This shaft carries a snow vehicle's track sprocket outside the hull and is driven by a gear inside. Distances are in mm from the hull wall's inner face, positive inward.

- Sprocket: acetal, hub 22 wide, centred at -57.8, hexagonal bore 10 across the flats.
- Lip seal 12 x 22 x 4, from 0 to 4.
- Ball bearing 6001 (12 x 28 x 8), from 4 to 12.
- Gear: acetal, 20 wide, centred at 24, hexagonal bore 12 across the flats.
- Ball bearing 608 (8 x 22 x 7), from 37 to 44.

The torque is 5.4 N m in lasting use and 10 N m with the track blocked, when the track also pulls sideways on the sprocket with up to 330 N. Speed is 485 rpm, or 810 with the fast gears. The outer end stands in melt water. Both plastic wheels must come off for replacement. We need 500 a year.

The sprocket hangs 66 mm outside the middle of the larger bearing. There the shaft is 12 mm thick and bears 330 x 66 / 170 = 128 MPa in bending. The torque adds 10000 / 339 = 29.5 MPa in shear, which makes √(128² + 3 x 29.5²) = 138 MPa in all. 420 stainless yields at well over twice that, and it resists rust under the seal's lip and in melt water.

Plastic hubs need a broad drive, so both wheels sit on hexagons, milled 0.05 mm under their bores after turning. The corners are turned off to 11.4 and 13.7 mm, which keeps them out of the corners of the bores.

Diameters step so that each part slides on from its own end. From outside come the sprocket, seal and 6001, which stops at a 15 mm collar. From inside comes the gear, against the collar's other face, and a clip in a 9 mm groove holds it. An M5 thread in the outer end takes a screw and washer for the sprocket.

The inner journal's shoulder stops 0.2 mm short of the 608, so the two bearings are never forced against each other.

The model, in CadQuery:

```python
"""Output shaft."""

import math

import cadquery as cq

PLATE = 2.28
EDGE_BREAK = 0.4
WALL_X = 136.5
WALL_IN = WALL_X - PLATE
TRACK_X = 192
B608 = (8, 22, 7)
B6001 = (12, 28, 8)
SPROCKET_HUB = 22
BEARING_PLATE_T = 12
SLOW_ROOM = 25
OUTPUT_GEAR_W, OUTPUT_GEAR_AT = 20, 24
GEAR_HEX, SPROCKET_HEX, HEX_PLAY = (12, 13.7), (10, 11.4), 0.05  # across the flats and the turned corners of the seats that drive the plastic wheels
SHOULDER_D, COLLAR_D, END_PLAY = 11.5, 15, 0.2
SPROCKET_AT = WALL_IN - TRACK_X
INNER_BEARING_AT = BEARING_PLATE_T + SLOW_ROOM
OUTPUT_ENDS, OUTPUT_THREAD = (SPROCKET_AT - SPROCKET_HUB / 2, INNER_BEARING_AT + B608[2]), (8.5, 11)  # depths of the M5 thread and its hole
SPROCKET_SEAT, OUTPUT_SEAT = ((at - width / 2, at + width / 2) for at, width in
                              ((SPROCKET_AT, SPROCKET_HUB), (OUTPUT_GEAR_AT, OUTPUT_GEAR_W)))
GEAR_CLIP = (9, 18.5, 1.1)


def clip_groove(start):
    groove, outside, thickness = GEAR_CLIP
    return cq.Workplane("XY", origin=(0, 0, start)).circle(outside / 2).circle(groove / 2).extrude(thickness + 0.05)


def hex_seat(flats, start, end):
    return (
        cq.Workplane("XY", origin=(0, 0, start))
        .circle(flats)
        .polygon(6, (flats - HEX_PLAY) / math.cos(math.pi / 6))
        .extrude(end - start)
    )


def gear_end(seat, bearing_at):
    """The inner end of the shaft: collar, the gear's seat, the shoulder that takes the clip's groove, and the journal."""
    corners, shoulder, journal, end = GEAR_HEX[1] / 2, SHOULDER_D / 2, B608[0] / 2, bearing_at + B608[2]
    return [(COLLAR_D / 2, seat[0]), (corners, seat[0]), (corners, seat[1]), (shoulder, seat[1]), (shoulder, bearing_at - END_PLAY),
            (journal, bearing_at - END_PLAY), (journal, end - EDGE_BREAK), (journal - EDGE_BREAK, end)]


def output_profile():
    (start, hub), corners, journal = SPROCKET_SEAT, SPROCKET_HEX[1] / 2, B6001[0] / 2
    return [(corners - 1, start), (corners, start + 1), (corners, hub), (journal, hub + 0.8), (journal, BEARING_PLATE_T), (COLLAR_D / 2, BEARING_PLATE_T),
            *gear_end(OUTPUT_SEAT, INNER_BEARING_AT)]


shaft = (
    cq.Workplane("XZ")
    .polyline([(0, OUTPUT_ENDS[0]), *output_profile(), (0, OUTPUT_ENDS[1])])
    .close()
    .revolve(360, (0, 0), (0, 1))
    .cut(hex_seat(SPROCKET_HEX[0], *SPROCKET_SEAT))
    .cut(hex_seat(GEAR_HEX[0], *OUTPUT_SEAT))
    .cut(clip_groove(OUTPUT_SEAT[1]))
)

thread, drilled = OUTPUT_THREAD
shaft = shaft.faces("<Z").workplane(origin=(0, 0, 0)).hole(5, thread)
shaft = shaft.faces("<Z").workplane(origin=(0, 0, 0)).hole(4.2, drilled)

result = shaft
```
